We need the piece that keeps a prosthetic knee's rotor from rubbing sideways on its frame. Measure from the knee's centre plane. The rotor's flat side is at 21 mm, the frame's inner face at 23.65 mm, and there is one such gap on each side. A ground steel shaft of 12 mm runs through. Around it the frame face has a 16 mm bearing hole, and the rotor's flat reaches only 12 mm from the shaft's axis on its lower side. Total end play, both sides together, should be 0.3 mm. The knee swings through 135 degrees, at up to 400 degrees a second, with about 70 N of side force at worst. Water gets in and nobody will grease it. 5,000 a year.

The gap is 2.65 mm and each side may keep 0.15 mm of play, so the thickness is 2.5 mm. It has to slide wet and dry against metal without grease, which suits acetal. The bore is 12.2 mm, free on the shaft. The outside is 22 mm, just inside the rotor's 24 mm flat. That leaves a ring from 16 to 22 mm bearing on the frame, 179 mm², so 70 N is only 0.4 MPa.

At 5,000 a year a plain ring is cheapest moulded. I gate it at the rim, so that no gate mark stands on either running face. Both faces are the same, so it can't be fitted the wrong way round.

The part in CadQuery (millimetres):

```python
"""Thrust washer. z runs outward along the shaft, from 0 at the rotor's flat side, 21 from the knee's centre plane."""

import cadquery as cq

SHAFT_D = 12
THRUST_D, THRUST_T = 22, 2.5

result = (
    cq.Workplane("XY")
    .circle(THRUST_D / 2)
    .circle((SHAFT_D + 0.2) / 2)
    .extrude(THRUST_T)
)
```
